Behind the door of a laboratory oven, the hot chamber's neck needs an insulating collar. It consists of two identical pieces, one brought in from each side after the chamber is in place, so 800 pieces a year for 400 ovens. The neck reaches 200 °C.

Datums are the top of the steel shield that the pieces stand on, its front edge, and the oven's centreline. The neck is 200.5 mm wide and 206.5 mm high, with its underside 25.2 mm above the shield. Its lower corners are rounded to 10.8 mm. Its upper corners are bevelled, 2.8 mm across and 4.8 mm down, where a weld slopes from roof to wall. A flange in front of it measures 207 x 213 mm. The shield is 278 mm wide. Behind the collar, a roof board lies between 245 and 270 mm up, and its end should be covered.

From the shield's front edge, a door jamb ends 1.6 mm ahead and heat spreaders start 22 mm behind. Screws 85 mm either side of centre rise 7 mm from the shield. Three further screw tips per side run 5.5 mm into the front. A 1 mm tie wire passes over the top corners and down both sides.

A one-piece collar would have to pass over the 207 x 213 mm flange and would then fit the neck loosely. Two halves that meet on the centreline can fit it with 0.5 mm of clearance. The opening's corners have a 4 mm radius, which clears the bevels at the neck's upper corners by 0.4 mm and leaves a wider gap, 3.5 mm, at the lower ones. At 200 °C the top of the neck rises about 0.7 mm, so it presses some 0.2 mm into the board, and 0.3 mm at the bevels; the board is soft enough to give. Both faces are flat, so one outline turned round serves left and right.

I rout it from 20 mm ceramic fibre board. It stands the heat, and 20 mm fits between the jamb and the heat spreaders with 2 mm left behind. The board is soft enough for the three screw tips to sink into its front without holes. Its dust harms the lungs, so routing it needs extraction and a respirator.

Each half is 139 mm wide, flush with the shield's side, so that the tie wire runs straight down. It is 270 mm high and covers the end of the roof board. The upper outer corner has a 4 mm radius, which leaves room for the wire's bend. Below the neck a band 24.7 mm high remains, with a notch 10 mm wide and 9 mm high over the screw that rises from the shield.

The model, in OpenSCAD:

```openscad
// Front insulation. One half of a collar round the chamber's neck.
// Drawn lying flat: x runs from the oven's centreline, y up from the top of the shield.
// SILL and AXIS_Z are heights above the bench.

$fn = 96;

T_STOUT = 1.52;
WALL = 4.76;
BOARD = 25;
THIN_BOARD = 20;
SILL = 69;
ROOM_W = 191;
ROOM_H = 197;
AXIS_Z = 199;
WALL_X = ROOM_W / 2 + WALL;
WALL_Z = ROOM_H / 2 + WALL;
LAG_H = 245;
SHIELD_X = 139;
SHIELD_TOP = SILL + T_STOUT;
SILL_SCREWS = [[-85, 43], [85, 43]];
LAG_R = 4;

module rounded_rectangle(width, height, r) {
    offset(r = r)
        square([width - 2 * r, height - 2 * r], center = true);
}

module blank() {
    height = LAG_H + BOARD;
    hull() {
        square([SHIELD_X, height - LAG_R]);
        square([SHIELD_X - LAG_R, height]);
        translate([SHIELD_X - LAG_R, height - LAG_R])
            circle(r = LAG_R);
    }
}

module outline() {
    difference() {
        blank();
        translate([0, AXIS_Z - SHIELD_TOP])
            rounded_rectangle(2 * WALL_X + 1, 2 * WALL_Z + 1, LAG_R);
        translate([SILL_SCREWS[1][0], 0])
            rounded_rectangle(10, 18, LAG_R);
    }
}

module collar() {
    linear_extrude(height = THIN_BOARD)
        outline();
}

collar();
```
